- Hangs a spinning-disc spray head under a drone's motor pod.
- Datum: the pod's flat underside, on the head's axis; z up, x outward along the arm.
- Pod: four M3 threads at x = ±22, y = ±13. A 10 mm hose comes down from the pod at x = 25 to 31.
- Spray head: a 48 mm round cup, its top at z = -155, with four M3 threads in its side at z = -165, 30° to each side of the y axis.
- The head's power cable, with an M12 plug, runs up the middle.
- An anti-drip valve, 14 mm thick and 30 mm long with its hose ends, stands at x = 25, z = -76 to -46. From it the hose runs down to an elbow at x = 38, z = -180.
- Allow 0.6 kg for the head with its hose and cable, and 2 g.
- Herbicide, washing.
- 4,000 a year.

The head's load is small: 0.6 x 2 x 9.81 x 0.2 = 2.4 N m, about 1 MPa in a tube of this size. What shapes the part is the hose, valve, cable and screws that it must guide, so I mould it in one piece. Glass-filled nylon stands the chemicals.

The tube is 36 mm outside and at least 28 mm inside, so the M12 plug passes. At the bottom it widens to a skirt that slips over the cup's top 29 mm. Four screws through 3.4 mm holes hold the cup from the side.

At the top is a 4 mm flange, stiffened by gussets. A notch 11 mm wide in its outer end lets the hose down to the valve. Below the valve a moulded channel leads the hose along the stem, so it can't swing. The cores leave from top and bottom, which is why the bore tapers.

The part in CadQuery (millimetres):

```python
"""Nozzle stem. Heights count from 48 mm above the brief's datum, so the pod's underside lies at KEEL_Z."""

import math
import cadquery as cq

DRAFT = 1.5
INSIDE_R = 1.25
NOZZLE_BOLTS, POD_PLATE_T = [(x, y) for x in (-22, 22) for y in (13, -13)], 2
KEEL_Z = -48
STEM_R = 18
STEM_END = -232
HOUSING_R = 24
HOUSING_TOP = -203
HOSE_D = 10
VALVE_X = 25
VALVE_Z = -112
VALVE_ENDS = (-12, 18)
GUIDE_END = -170


def oblong(u0, u1, v0, v1):
    return [(u0, v0), (u1, v0), (u1, v1), (u0, v1)]


def inset(points, by):
    """An anticlockwise outline, moved in."""
    moved = []
    for a, b, c in zip(points[-1:] + points, points, points[1:] + points[:1]):
        m, n = (cq.Vector(p[1] - q[1], q[0] - p[0], 0).normalized() for p, q in ((a, b), (b, c)))
        moved.append((cq.Vector(b[0], b[1], 0) + (m + n) * (by / (1 + m.dot(n)))).toTuple()[:2])
    return moved


def drafted(points, *heights, plane, draft=DRAFT):
    """An anticlockwise outline drawn out of its plane to one height or to two, narrowing by the draft."""
    wires = []
    for h in sorted((0, *heights)):
        by = abs(h) * math.tan(math.radians(draft))
        wires.append(cq.Wire.makePolygon([plane.toWorldCoords((u, v, h)) for u, v in inset(points, by)], close=True))
    return cq.Workplane(obj=cq.Solid.makeLoft(wires, True))


def turned(profile):
    """A body of revolution about Z through (radius, height) or (radius, height, corner radius)."""
    points = [p[:2] for p in profile]
    sketch = cq.Sketch().polygon(points + points[:1])
    for p in profile:
        if len(p) > 2:
            corner = cq.selectors.NearestToPointSelector((p[0], p[1], 0))
            sketch = sketch.reset().vertices(corner).fillet(p[2])
    return cq.Workplane("XZ").placeSketch(sketch.reset()).revolve(360, (0, 0, 0), (0, 1, 0))


def inside_corners(body, turn=55):
    """The hollow edges at which two faces turn by more than this angle."""
    solid = body.solids().val()
    corners = []
    for edge in solid.Edges():
        faces = edge.ancestors(solid, "Face").Faces()
        middle = edge.positionAt(0.5)
        m, n = faces[0].normalAt(middle), faces[-1].normalAt(middle)
        if math.degrees(m.getAngle(n)) > turn and solid.isInside(middle + (m - n) * 0.01):
            corners.append(edge)
    return corners


STEM_SCREW_Z, STEM_STEP_Z, STEM_RIVET_Z, STEM_FLANGE, STEM_FLANGE_L, NOTCH_W = -213, -223, -68, 4, 62, HOSE_D + 1
STEM_CORES = [[(0, KEEL_Z), (18, KEEL_Z), (17.7, -73), (15.4, -81), (14.3, -191), (0, -191)],
              [(0, -191), (14.3, -191), (HOUSING_R - 2, HOUSING_TOP + 3, INSIDE_R), (HOUSING_R - 1.9, HOUSING_TOP), (HOUSING_R + 0.3, HOUSING_TOP, INSIDE_R), (HOUSING_R + 0.6, STEM_END), (0, STEM_END)]]
STEM_SCREW_WAYS = [60, 120, 240, 300]  # degrees about Z


def guide_way():
    """The channel down the stem in which the hose lies."""
    return drafted(oblong(0.2 - HOSE_D / 2, HOSE_D / 2 - 0.2, GUIDE_END - 2, VALVE_Z + 2), STEM_R - VALVE_X - 7.5,
                   plane=cq.Plane.named("YZ", (VALVE_X + 6, 0, 0)), draft=0.6)


def hose_notch():
    """The bracket's notch, through which the hose rises from the valve into the pod."""
    mouth = STEM_FLANGE_L / 2 + 1
    return drafted(oblong(-NOTCH_W / 2, NOTCH_W / 2, VALVE_Z + VALVE_ENDS[1], KEEL_Z + 1), STEM_R - 2 - mouth,
                   plane=cq.Plane.named("YZ", (mouth, 0, 0)), draft=0.6)


def stem_moulding():
    xz = cq.Plane.named("XZ")
    body = turned([(0, KEEL_Z), (21, KEEL_Z), (21, -74), (STEM_R, -82), (STEM_R, -190, INSIDE_R), (HOUSING_R + 3, -201, 4),
                   (HOUSING_R + 3, STEM_STEP_Z), (HOUSING_R + 2.3, STEM_STEP_Z - 1, INSIDE_R), (HOUSING_R + 2.3, STEM_END), (0, STEM_END)])

    flange = drafted(oblong(-STEM_FLANGE_L / 2, STEM_FLANGE_L / 2, KEEL_Z - STEM_FLANGE - 0.1, KEEL_Z + 5), 23, -23, plane=xz, draft=0.6)
    above = cq.Workplane("XY", origin=(0, 0, KEEL_Z)).box(80, 60, 10, centered=(True, True, False))
    body = body.union(flange.cut(above).cut(hose_notch()))

    gusset, cheek = [(0, -84), (20, -84), (29, -62), (30, KEEL_Z - POD_PLATE_T), (0, KEEL_Z - POD_PLATE_T)], NOTCH_W / 2 + 2
    body = body.union(drafted(gusset, 1.5, -1.5, plane=xz).mirror("YZ"))
    body = body.union(drafted(gusset, cheek, -cheek, plane=xz).cut(hose_notch()))

    guide = drafted(oblong(12, VALVE_X + 4, GUIDE_END, VALVE_Z), 7, -7, plane=xz)
    body = body.union(guide.cut(guide_way()))
    body = body.newObject(inside_corners(body)).fillet(INSIDE_R)

    y = cq.Vector(0, 1, 0)
    pin = cq.Solid.makeCone(3, 3 - 2.5 * math.tan(math.radians(8)), 2.5, cq.Vector(0, 20, STEM_RIVET_Z), y)
    dimple = cq.Solid.makeCone(1.1, 1.1 + 2 * math.tan(math.radians(3)), 2, cq.Vector(0, 21.3, STEM_RIVET_Z), y)
    rivet = cq.Workplane(obj=pin).cut(cq.Workplane(obj=dimple))
    body = body.union(rivet).union(rivet.mirror("XZ"))

    for core in STEM_CORES:
        body = body.cut(turned(core))
    bolts = cq.Workplane("XY", origin=(0, 0, KEEL_Z)).pushPoints(NOZZLE_BOLTS).circle(3.4 / 2).extrude(-5)
    return body.cut(bolts)


result = stem_moulding()
screw_hole = cq.Workplane("YZ", origin=(HOUSING_R + 4, 0, STEM_SCREW_Z)).circle(3.4 / 2).extrude(-6)
for angle in STEM_SCREW_WAYS:
    result = result.cut(screw_hole.rotate((0, 0, 0), (0, 0, 1), angle))
```
